The top of a glazed cabinet rests on four 20 mm square posts, 848 x 398 mm over their outer faces, and carries 45 kg with no fixing visible from outside. From its centre and the post tops: tongues welded to it go down into the posts, 180.5 to 182 mm to front and rear; door pins rise into 7.2 mm bushes at 391.5 mm across and 191.5 mm forward; the doors' magnets need a steel stop 179 mm forward, reaching 13 mm down; and M4 screws come up 189 mm to the rear, at 200 mm for the back and 355 mm for wall brackets. Cross ribs, and the 2 mm plates that double the sheet at the bushes, are separate, the room is a kitchen or office, and 10,000 are made a year.

A tray folded from 0.8 mm DC01 gives a clean upper face and stiff edges without a press tool. It measures 850 x 400 x 20 mm, so it stands 1 mm over the posts all round.

The long edges do the carrying. Each takes 220 N over 828 mm, which makes 23 Nm and, with 20 mm of skin counted in, about 74 MPa, against a yield near 200.

The edges return underneath and lie on the posts. The rear return, 18 mm wide, holds four rivet nuts for the back and the brackets. The front return is 21 mm wide, has 7.4 mm holes for the bushes, and turns down into a 14 mm lip that stops the doors. At the posts the lip is cut away and the return trimmed to 182 mm, so that the tongues pass.

It is powder coated after the ribs, plates and tongues are welded in.

The model, in OpenSCAD:

```openscad
// Top.

$fn = 96;

WIDTH = 850;
DEPTH = 400;
PROUD = 1;  // of the top over the posts
EDGE = 20;
TUBE = 20;
SHEET = 0.8;
X_OUT = WIDTH / 2 - PROUD;
Y_OUT = DEPTH / 2 - PROUD;
X_IN = X_OUT - TUBE;
Y_IN = Y_OUT - TUBE;
POST_Y = Y_OUT - TUBE / 2;
SIDES = [-1, 1];
NUT_HOLE = 6.2;
DECK_X = X_IN - 0.5;
LIP = 14;
STOP_Y = -Y_IN;         // face of the stops
RETURN_Y = Y_IN + 3;    // edge of the returns
BACK_SCREW_X = 200;
ANCHOR_X = 355;
GAP = 3;
DOOR_T = 15;
PIVOT_X = 9.5;
BUSH_HOLE = 7.4;
HINGE_X = X_IN - GAP - PIVOT_X;
HINGE_Y = -Y_OUT + DOOR_T / 2;

x = WIDTH / 2;
y = DEPTH / 2;
length = 2 * (x - 2 * SHEET);
depth = 2 * (y - 2 * SHEET);
eps = 0.01;

function arc(c, r, from, to, n = 24) =
    [for (i = [0:n]) let (a = from + (to - from) * i / n) c + r * [cos(a), sin(a)]];

// Holes through one wall; each place lies on its face, with z into the metal.
module drill(places, d, t) {
    for (p = places)
        translate([p[0], p[1], -eps])
            cylinder(d = d, h = t + 2 * eps);
}

module rounded(size, r) {
    offset(r = r) offset(delta = -r) square(size, center = true);
}

// rectangle standing on the x axis, with its upper corners rounded
module arched(w, h, r) {
    hull() {
        translate([-w / 2, 0]) square([w, h - r]);
        for (s = SIDES)
            translate([s * (w / 2 - r), h - r]) circle(r = r);
    }
}

// top sheet with its front and rear edges, folded under to the returns
module top_section() {
    difference() {
        translate([0, EDGE / 2]) rounded([DEPTH, EDGE], 2 * SHEET);
        translate([0, EDGE / 2]) rounded([DEPTH - 2 * SHEET, EDGE - 2 * SHEET], SHEET);
        translate([STOP_Y - SHEET, -eps])
            square([RETURN_Y - STOP_Y + SHEET, SHEET + 2 * eps]);
    }
}

// lip of the front return, bent down at the stops
module lip_section() {
    bend = [STOP_Y - SHEET, -SHEET];
    polygon(concat(
        [[STOP_Y - 4 * SHEET, 0]],
        arc(bend, SHEET, 90, 0),
        [[STOP_Y, -LIP], [STOP_Y + SHEET, -LIP]],
        arc(bend, 2 * SHEET, 0, 90),
        [[STOP_Y - 4 * SHEET, SHEET]]
    ));
}

module folded_top() {
    difference() {
        rotate([90, 0, 90])
            linear_extrude(height = length, center = true)
                union() {
                    top_section();
                    lip_section();
                }

        // the lip ends short of the posts, and the spigots pass
        for (s = SIDES)
            translate([s * x, STOP_Y, 0])
                cube([2 * (x - DECK_X), 2 * (RETURN_Y - Y_IN), 2 * LIP + 2 * eps], center = true);
    }
}

// side edges
module sides() {
    rotate([90, 0, 0])
        linear_extrude(height = depth, center = true)
            difference() {
                arched(WIDTH, EDGE, 2 * SHEET);
                translate([0, -eps])
                    arched(WIDTH - 2 * SHEET, EDGE - SHEET + eps, SHEET);
            }
}

// front and rear edges close the corners
module corners() {
    for (f = SIDES)
        translate([0, f * (y - SHEET / 2), EDGE / 2])
            cube([WIDTH, SHEET, EDGE - 4 * SHEET], center = true);
    for (s = SIDES)
        translate([s * (x - SHEET / 2), 0, EDGE / 2 - SHEET])
            cube([SHEET, DEPTH - 2.5 * SHEET, EDGE - 2 * SHEET], center = true);
}

module top() {
    difference() {
        union() {
            folded_top();
            sides();
            corners();
        }
        drill([for (s = SIDES) [s * HINGE_X, HINGE_Y]], BUSH_HOLE, SHEET);
        drill([for (s = SIDES, d = [BACK_SCREW_X, ANCHOR_X]) [s * d, POST_Y]], NUT_HOLE, SHEET);
    }
}

top();
```
